- Carries one motor of a small drone and folds about a vertical axis through 130°.
- Datum: fold axis, y along the arm, z up from the lower hull lug.
- The hull's fork is 7.3 high, and its upper lug reaches up to 8.8 from the axis over the arm. Stops bear on the arm's flanks, 4.75 either side of the axis line: on the inboard one at about y 7 to 8.5 when folded, on the other at y 4 to 7 when open.
- Captive in the root: a rivet, 4.6 shank and 5.7 heads; a spring, 6.2 across, fitted length 3.75, 20 N; a cam ring, 7 across and 1.8 thick, with a bar 2.4 x 9, at z 0.5, which rises 0.7 and must turn with the arm.
- Motor at y 79: base 13.6 across on z 5.1, four M1.6 threads on a 9 circle, bell 18 across from z 7.95. Its shaft end and clip, 2.8 across, stand 0.8 below the base. It needs cooling air.
- Five wires, up to 0.7 thick, run past the axis into the hull: three from the motor and two from a light on the lid at y 62.
- A lid closes the underside at z 0.2. Two thread-forming screws of 1.4 hold it, one at y 18, 0.5 outboard of the axis line, and one on the line at y 84.4; their bosses end at z 1.2.
- Landing load: 20 N upward at the motor.
- 100,000 a year, outdoors.

20 N at 79 mm decides the material. At the weakest section, 5 mm from the axis, where the cam's slot cuts into the web, the moment is up to 1,480 N mm. With an outboard flank of 1.1 mm, like the rest of the beam, the stress there would be about 105 MPa; with one of 2.2 mm it is about 75. ABS would yield at either, so I mould the arm in 30 % glass-filled nylon. That bears about 170 MPa dry but only about 100 damp, so the thin flank would leave the root no margin outdoors, and the thick one leaves it a quarter. The flank is thickened inwards between the outside of the hinge barrel and y 6.8, clear of the well for spring and cam.

The beam is a channel 9.5 wide and 7.5 deep with 1.1 mm walls. It is open below, so it comes straight off the core and the wires are simply laid in. One flank starts late at the root to let them out, and a web 1.6 mm wide ties the hinge barrel into the beam to make up for it.

The root's top lies at z 7.25, just under the 7.3 of the fork. Its well is 6.5 mm across for the spring and opens to 7.3 for the cam, with a cross slot that makes the cam turn with the arm.

The motor sinks into a 14.2 mm seat over a 1.4 mm floor, which is slotted so that air can pass the windings.

The part in FreeCAD (millimetres):

```python
"""Rear arm right. Here z = 0 is the arm's top, 7.7 above the lower hull lug from which the brief counts.
It is the left arm mirrored, so its inboard flank lies at +x."""

import math
import FreeCAD as App
import Part
from FreeCAD import Vector

SIDES = (1, -1)
WALL = 1.1
DRAFT = 0.6
SHUT_OFF = 3  # the lean of edges along which the halves of a mould shut on each other
COVE = 0.6
SMALL_PILOT = 1.1
BOSS = 3.2
FORK = 7.3
ROOT_R = 5.4
BARREL = 9.1
ROOT_Z1, ROOT_ROOF = 7.25, 1.2
RIVET = 4.6
RIVET_WALL = 0.3
RIVET_HEAD = 5.7
CAM = 7
CAM_BAR = (2.4, 9)
CAM_THICK = 1.8
CAM_TRAVEL = 0.7
CAM_Z = 0.5
SPRING_D = 6.2
REAR_ARM = dict(inner=-4.75, outer=4.75, motor=(0, 79))
ARM_TOP = 7.7
ARM_DEPTH = 7.5
RAMP_Y0 = 9.3
RAMP_Y1 = 10.8
FLANK_END = 6.5
POD, POD_SEAT, POD_SEAT_Z, POD_FLOOR_Z = 18.1, 14.2, -2.6, -4.0
COVER_SCREW_Y, POD_SCREW_Y, COVER_BOSS_Z = 18, 5.4, -6.5
MOTOR_CIRCLE = 9
MOTOR_THREAD = 1.6


def tan(angle):
    return math.tan(math.radians(angle))


def polar(r, angle):
    return r * math.cos(math.radians(angle)), r * math.sin(math.radians(angle))


def rect(x0, x1, y0, y1, z0, z1, draft=0.0):
    """A block with the given outline at z0, drawn out to z1; with draft it narrows on the way."""
    inset = abs(z1 - z0) * tan(draft)
    low, high = (0, inset) if z1 > z0 else (inset, 0)
    # a wedge tapers along y, so it is made lying down and then stood up
    block = Part.makeWedge(x0 + low, min(z0, z1), -y1 + low, -y1 + high, x0 + high,
                           x1 - low, max(z0, z1), -y0 - low, -y0 - high, x1 - high)
    block.rotate(Vector(0, 0, 0), Vector(1, 0, 0), 90)
    return block


def disc(d, x, y, z0, z1, draft=0.0):
    """A round, d across at z0, drawn out to z1; with draft it narrows on the way."""
    height = abs(z1 - z0)
    base, axis = Vector(x, y, z0), Vector(0, 0, z1 - z0)
    if draft:
        return Part.makeCone(d / 2, d / 2 - height * tan(draft), height, base, axis)
    return Part.makeCylinder(d / 2, height, base, axis)


def room(solid, floor):
    """What is taken out for a hollow whose walls meet its floor in a radius."""
    return solid.makeFillet(COVE, [e for e in solid.Edges if abs(e.CenterOfMass.z - floor) < 1e-3])


def boss(part, x, y, root, tip, d=BOSS, pilot=SMALL_PILOT, deep=0.0):
    """A drafted boss, d across at its tip, with a pilot hole for a screw."""
    part = part.fuse(disc(d + 2 * abs(tip - root) * tan(DRAFT), x, y, root, tip, DRAFT)).removeSplitter()
    if deep:
        part = part.cut(disc(pilot, x, y, tip, tip + math.copysign(deep, root - tip)))
    return part


def cover_screws(inner, outer, motor):
    return [((inner + outer) / 2 + 0.5, COVER_SCREW_Y), (motor[0], motor[1] + POD_SCREW_Y)]


def motor_screws(motor):
    return [(motor[0] + x, motor[1] + y) for x, y in (polar(MOTOR_CIRCLE / 2, 45 + 90 * k) for k in range(4))]


def wire_channel(inner, outer, motor):
    return room(rect(inner + WALL, outer - WALL, RAMP_Y1, motor[1] - 5.2, -ARM_DEPTH, -WALL, DRAFT), -WALL)


def root_gap(inner, outer):
    """The root is open below."""
    roof_z = ROOT_Z1 - ROOT_ROOF - ARM_TOP
    return room(rect(inner + WALL + 0.02, outer - WALL - 0.02, -2, RAMP_Y1 + 2, -ARM_DEPTH, roof_z, DRAFT), roof_z)


def root_step(outer_end=0.0):
    """Under the root's roof the outer flank begins at the pivot, and the inner one further out, so that the wires can leave."""
    roof_z = ROOT_Z1 - ROOT_ROOF - ARM_TOP
    return [rect(-20, 20, -20, outer_end, roof_z, -ARM_DEPTH, -SHUT_OFF),
            rect(-20, 0, -20, FLANK_END, roof_z, -ARM_DEPTH, -SHUT_OFF)]


def air_slot(x, y, length, z0, z1):
    slot = Part.makeBox(1.6, length, z1 - z0, Vector(x - 0.8, y - length / 2, z0))
    upright = [e for e in slot.Edges if abs(e.CenterOfMass.z - (z0 + z1) / 2) < 1e-3]
    return slot.makeFillet(0.7, upright)


def arm(inner, outer, motor):
    bottom, root_top = -ARM_DEPTH, ROOT_Z1 - ARM_TOP
    roof_z, slot_z = root_top - ROOT_ROOF, CAM_Z + CAM_THICK + CAM_TRAVEL - ARM_TOP

    beam = rect(inner, outer, 0, motor[1] - 3, bottom, 0, DRAFT)
    beam = beam.makeChamfer(0.35, [e for e in beam.Edges if abs(e.CenterOfMass.z) < 1e-3 and e.Length > 20])

    part = beam.fuse(disc(POD, *motor, bottom, 0, DRAFT)).removeSplitter()
    ramp = [(-1, root_top), (RAMP_Y0, root_top), (RAMP_Y1, 0), (RAMP_Y1, 1), (-1, 1), (-1, root_top)]
    ramp = Part.Face(Part.makePolygon([Vector(-8, y, z) for y, z in ramp]))
    part = part.cut(ramp.extrude(Vector(16, 0, 0)))
    part = part.cut(wire_channel(inner, outer, motor))

    # the root, with the well of cam and spring
    for hollow in [root_gap(inner, outer)] + root_step(0.1):
        part = part.cut(hollow)
    for solid in (
        disc(2 * ROOT_R - 0.3, 0, 0, roof_z, root_top),
        disc(BARREL + 0.1, 0, 0, roof_z, bottom, DRAFT),
        rect(-0.4, 1.2, BARREL / 2 - 1, COVER_SCREW_Y, -WALL, COVER_BOSS_Z + 0.4, DRAFT),  # web from the barrel into the beam
        # the outer flank is twice as thick where the cam's slot cuts the web; 0.07 makes up for the draft
        rect(outer - 2 * WALL - 0.07, outer - WALL / 2, BARREL / 2 - 2, FLANK_END + 0.3, -WALL, bottom, DRAFT),
    ):
        part = part.fuse(solid).removeSplitter()
    for hollow in (
        disc(SPRING_D + 0.3, 0, 0, bottom, roof_z, DRAFT),
        disc(CAM + 0.3, 0, 0, bottom, slot_z, DRAFT),
        rect(-CAM_BAR[0] / 2 - 0.1, CAM_BAR[0] / 2 + 0.1, -BARREL / 2 - 0.2, BARREL / 2 + 0.5, bottom, slot_z),  # with room for the cam's gate mark
        disc(RIVET + 0.15, 0, 0, roof_z, root_top),
        disc(RIVET_HEAD + 0.3, 0, 0, FORK - RIVET_WALL - ARM_TOP, root_top),
    ):
        part = part.cut(hollow)

    # the pod
    floor = POD_FLOOR_Z
    part = part.cut(disc(POD_SEAT, *motor, 0, POD_SEAT_Z, 1))
    part = part.cut(room(disc(POD - 2 * WALL, *motor, bottom, floor, DRAFT), floor))
    part = part.cut(disc(4, *motor, floor, POD_SEAT_Z))
    for s in SIDES:  # air for the motor
        part = part.cut(air_slot(motor[0] + s * 5.8, motor[1], 3.6, floor, POD_SEAT_Z))
    for x, y in motor_screws(motor):
        part = part.cut(disc(MOTOR_THREAD + 0.25, x, y, floor, POD_SEAT_Z))
    for (x, y), root, deep in zip(cover_screws(inner, outer, motor), (-WALL, floor), (4, POD_SEAT_Z - COVER_BOSS_Z)):
        part = boss(part, x, y, root, COVER_BOSS_Z, BOSS - 0.2, deep=deep)
    return part.removeSplitter()


part = arm(**REAR_ARM)

result = part.mirror(Vector(0, 0, 0), Vector(1, 0, 0))
Part.show(result)
```
